This is the forearm of a rover's robotic arm, one a year, for sandy ground and a rover at its mass limit. Measured from the elbow's axis, x toward the wrist and z up, it takes a 15 mm elbow shaft in two flange bearings with M6 screws 53 mm apart, an actuator's 10 mm pin at (-122, -16), held in a hub on each wall by three M4 screws 12 mm from the pin's axis, and an 8 mm wrist shaft in 12 mm bushes at (427, -10), with a pitch sensor over its end on the +y wall, on two M3 screws 52 mm apart; two 36 mm gearmotors lie crosswise at (84.7, 28) and (115.5, -24), each driving a belt to the wrist on its own side, sliding 3 mm to tension it, and reaching out through the opposite side with its tail, which is 34 mm across. It swings between upper-arm walls 130 mm apart, the load bends it by 45 N m at the elbow, and the actuator pulls or pushes with up to 1,250 N.

Every interface is a cross axis, so two parallel walls with holes in line suit it. One 3 mm sheet of 5052, laser-cut and bent into a channel 112 mm wide, gives both walls and leaves 9 mm to each side in the upper arm.

The web is on top and ends at x = 318, so the wrist can enter from below and pitch freely. An opening in the web from x = 1 to 106 lets one motor in from above; a 16 mm strip ties the two parts together.

Each wall has a 38 mm notch for the far motor's tail and slots with 3 mm of travel for its own motor. At a notch about 61 mm of wall height remains, less two screw slots. Even if only 50 mm counted, half of 45 N m on 3 x 50² / 6 mm³ would be 18 MPa.

The walls run back into a round lobe for the actuator's pin. The bush seats are reamed after bending, so that they line up.

The model, in build123d:

```python
"""Forearm."""

import math
from build123d import *

CLEAR = {3: 3.4, 4: 4.5, 5: 5.5, 6: 6.6, 8: 8.5, 10: 10.5}  # bolt holes
BEARINGS = {  # bore, outside, width, inner ring's outside
    "608": (8, 22, 7, 12.5), "688": (8, 16, 5, 10.6), "698": (8, 19, 6, 11.5), "6001": (12, 28, 8, 17.1), "6002": (15, 32, 9, 20.4),
    "6800": (10, 19, 5, 12.9), "6801": (12, 21, 5, 14.9), "6812": (60, 78, 10, 66.3), "6902": (15, 28, 7, 19.2), "6904": (20, 37, 9, 25.1)}
SENSOR_HOLES = [(-26, 0), (26, 0)]
ARM_T, ARM_BEND = 3, 4
FORE_Y, FORE_WEB, FORE_BRIDGE_X, FORE_WEB_X = 56, 60, (-46, 1), (106, 318)
FORE_STRIP = 40
HORN_PIN, HORN_LOBE, HORN_PINHOLE = (-122, -16), 23, (-116, -32)
WRIST, WRIST_NOSE = (427, -10), 37
FORE_SLOT_X, FORE_SLOT_Z = 357, (-49, 28)
PIVOT_D = 15
KFL_BOLTS = 53
KFL_WALL_HOLE = 6.2  # close on its M6 screws
KFL_EARS = {"bracket": -60, "shoulder": 60, "elbow": 30, "forearm": 180}  # from the link's x toward its z
PIN_D = 10
PIN_HUB_SCREW_R = 12
WRIST_MOTORS = {1: (84.7, 28), -1: (115.5, -24)}  # by the side that the belt runs on
WRIST_EAR_R = 26
WRIST_EARS = (150, 300)
BELT_TAKE_UP = 3
WRIST_BUSH_D = 12
X, Y, Z = Vector(1, 0, 0), Vector(0, 1, 0), Vector(0, 0, 1)
ADD, CUT = Mode.ADD, Mode.SUBTRACT
FROM_FOOT = (Align.CENTER, Align.CENTER, Align.MIN)
SIDES = (-1, 1)


def polar(r, angle, centre=(0, 0)):
    return (centre[0] + r * math.cos(math.radians(angle)), centre[1] + r * math.sin(math.radians(angle)))


def ring(r, count, start=0, centre=(0, 0)):
    return [polar(r, start + 360 * n / count, centre) for n in range(count)]


def both(half):
    return (-half, half)


def axis(at, way=Z, side=None):
    """A place whose z points along way."""
    way = Vector(way)
    return Plane(origin=at, x_dir=side or (X if abs(way.X) < 0.9 else Z), z_dir=way).location


def block(x, y, z, mode=ADD):
    with Locations((sum(x) / 2, sum(y) / 2, sum(z) / 2)):
        Box(abs(x[1] - x[0]), abs(y[1] - y[0]), abs(z[1] - z[0]), mode=mode)


def stations(level, points, along):
    """Places at one level of an axis; points give the two other coordinates, in x, y, z order."""
    if along == "X":
        return [axis((level, a, b), X) for a, b in points]
    if along == "Y":
        return [axis((a, level, b), Y) for a, b in points]
    return [axis((a, b, level), Z) for a, b in points]


def barrel(d, span, points=((0, 0),), along="Z", mode=ADD):
    with Locations(*stations(min(span), points, along)):
        Cylinder(d / 2, abs(span[1] - span[0]), align=FROM_FOOT, mode=mode)


def bore(d, span, points=((0, 0),), along="Z"):
    barrel(d, span, points, along, CUT)


def rounded(corners):
    """A face from corners (x, y) or (x, y, radius)."""
    with BuildSketch() as face:
        with BuildLine():
            Polyline(*[c[:2] for c in corners], close=True)
        make_face()
        for x, y, radius in [c for c in corners if len(c) == 3]:
            fillet(face.vertices().sort_by_distance((x, y, 0))[0], radius)
    return face.sketch


def tangent(point, centre, r, hand):
    """Where a line from point touches a circle; hand +1 keeps the circle on the line's left."""
    dx, dy = point[0] - centre[0], point[1] - centre[1]
    return polar(r, math.degrees(math.atan2(dy, dx) + hand * math.acos(r / math.hypot(dx, dy))), centre)


def lobed(corners):
    """As rounded, anticlockwise; a corner (centre, r) is a round lobe that both its edges touch."""
    with BuildSketch() as face:
        with BuildLine():
            path = []
            for n, corner in enumerate(corners):
                if isinstance(corner[0], tuple):
                    centre, r = corner
                    start = tangent(corners[n - 1], centre, r, 1)
                    end = tangent(corners[(n + 1) % len(corners)], centre, r, -1)
                    a, b = (math.degrees(math.atan2(p[1] - centre[1], p[0] - centre[0])) for p in (start, end))
                    ThreePointArc(start, polar(r, a + (b - a) % 360 / 2, centre), end)
                    path.append((start, end))
                else:
                    path.append((corner[:2], corner[:2]))
            for n in range(len(path)):
                Line(path[n - 1][1], path[n][0])
        make_face()
        for x, y, radius in [c for c in corners if len(c) == 3]:
            fillet(face.vertices().sort_by_distance((x, y, 0))[0], radius)
    return face.sketch


def folded(middle, t, r):
    """The section of sheet t thick along a middle line, bent with the inside radius r."""
    ways = [(Vector(b) - Vector(a)).normalized() for a, b in zip(middle, middle[1:])]
    edges = []
    for hand in SIDES:
        edge = []
        for n, point in enumerate(middle):
            before, after = ways[max(n - 1, 0)], ways[min(n, len(ways) - 1)]
            at = Vector(point) + Z.cross(before + after) * (hand * t / 2 / (1 + before.dot(after)))
            turn = before.cross(after).Z * hand
            edge.append((at.X, at.Y) if abs(turn) < 1e-6 else (at.X, at.Y, r if turn > 0 else r + t))
        edges.append(edge)
    return rounded(edges[0] + edges[1][::-1])


def prism(face, span, along="Z", mode=ADD):
    """A face in the two other coordinates, drawn out along an axis."""
    low, high = sorted(span)
    plane = {"X": Plane.YZ.offset(low), "Y": Plane.XZ.offset(-high), "Z": Plane.XY.offset(low)}[along]
    extrude(plane * face, amount=high - low, dir=plane.z_dir, mode=mode)


def moved(points, to):
    return [(x + to[0], y + to[1]) for x, y in points]


def kfl_holes(centre, angle):
    return ring(KFL_BOLTS / 2, 2, angle, centre)


def hub_holes(centre):
    return ring(PIN_HUB_SCREW_R, 3, 90, centre)


def pivot_holes(centre, angle, half):
    bore(PIVOT_D + 2, both(half), [centre], "Y")
    bore(KFL_WALL_HOLE, both(half), kfl_holes(centre, angle), "Y")


def pin_holes(centre, half):
    bore(PIN_D + 0.3, both(half), [centre], "Y")
    bore(CLEAR[4], both(half), hub_holes(centre), "Y")


def channel(half, web, open_side, t, r, span):
    """A U along x whose web's outer face lies at z = web."""
    side, floor = half - t / 2, web + math.copysign(t / 2, open_side - web)
    prism(folded([(-side, open_side), (-side, floor), (side, floor), (side, open_side)], t, r), span, "X")


def wrist_ears(side):
    return [polar(WRIST_EAR_R, side * angle, WRIST_MOTORS[side]) for angle in WRIST_EARS]


with BuildPart() as arm:
    edge = FORE_WEB - ARM_T - ARM_BEND - 2
    channel(FORE_Y, FORE_WEB, edge, ARM_T, ARM_BEND, (FORE_BRIDGE_X[0], FORE_WEB_X[1]))
    block((FORE_BRIDGE_X[1], FORE_WEB_X[0]), (-FORE_Y, FORE_STRIP), (edge, FORE_WEB), CUT)  # a strip ties the bridge to the web
    wall = lobed([(-100, -47, 30), (58, -51), (WRIST[0] - 44, -61, 20), (WRIST[0] - 27, -48), (WRIST, WRIST_NOSE), (WRIST[0] - 27, 28), (WRIST[0] - 50, edge, 30),
                  (-62, edge, 20), (-100, 20, 30), (HORN_PIN, HORN_LOBE)])
    for hand in SIDES:
        span = (hand * (FORE_Y - ARM_T), hand * FORE_Y)
        prism(wall, span, "Y")
        x, z = WRIST_MOTORS[-hand]  # this motor's tail passes the wall, in a notch
        bore(38, span, [(x, z)], "Y")
        block((x - 19, x + 19), span, (z, z - hand * 40), CUT)
        with BuildSketch() as slots:
            with Locations(WRIST_MOTORS[hand]):
                SlotCenterToCenter(BELT_TAKE_UP, BEARINGS["688"][1] + 0.5)
            with Locations(*wrist_ears(hand), wrist_ears(-hand)[1]):
                SlotCenterToCenter(BELT_TAKE_UP, CLEAR[4])
        prism(slots.sketch, span, "Y", CUT)
    block((FORE_SLOT_X - 2.5, FORE_SLOT_X + 2.5), both(FORE_Y), FORE_SLOT_Z, CUT)
    bore(4, both(FORE_Y), [(FORE_SLOT_X - 3, FORE_SLOT_Z[1] + 8)], "Y")
    pivot_holes((0, 0), KFL_EARS["forearm"], FORE_Y)
    pin_holes(HORN_PIN, FORE_Y)
    bore(CLEAR[3], both(FORE_Y), [HORN_PINHOLE], "Y")
    bore(WRIST_BUSH_D, both(FORE_Y), [WRIST], "Y")
    bore(3, (0, FORE_Y), moved(SENSOR_HOLES, WRIST), "Y")  # M3, for the pitch sensor

result = arm.part
```
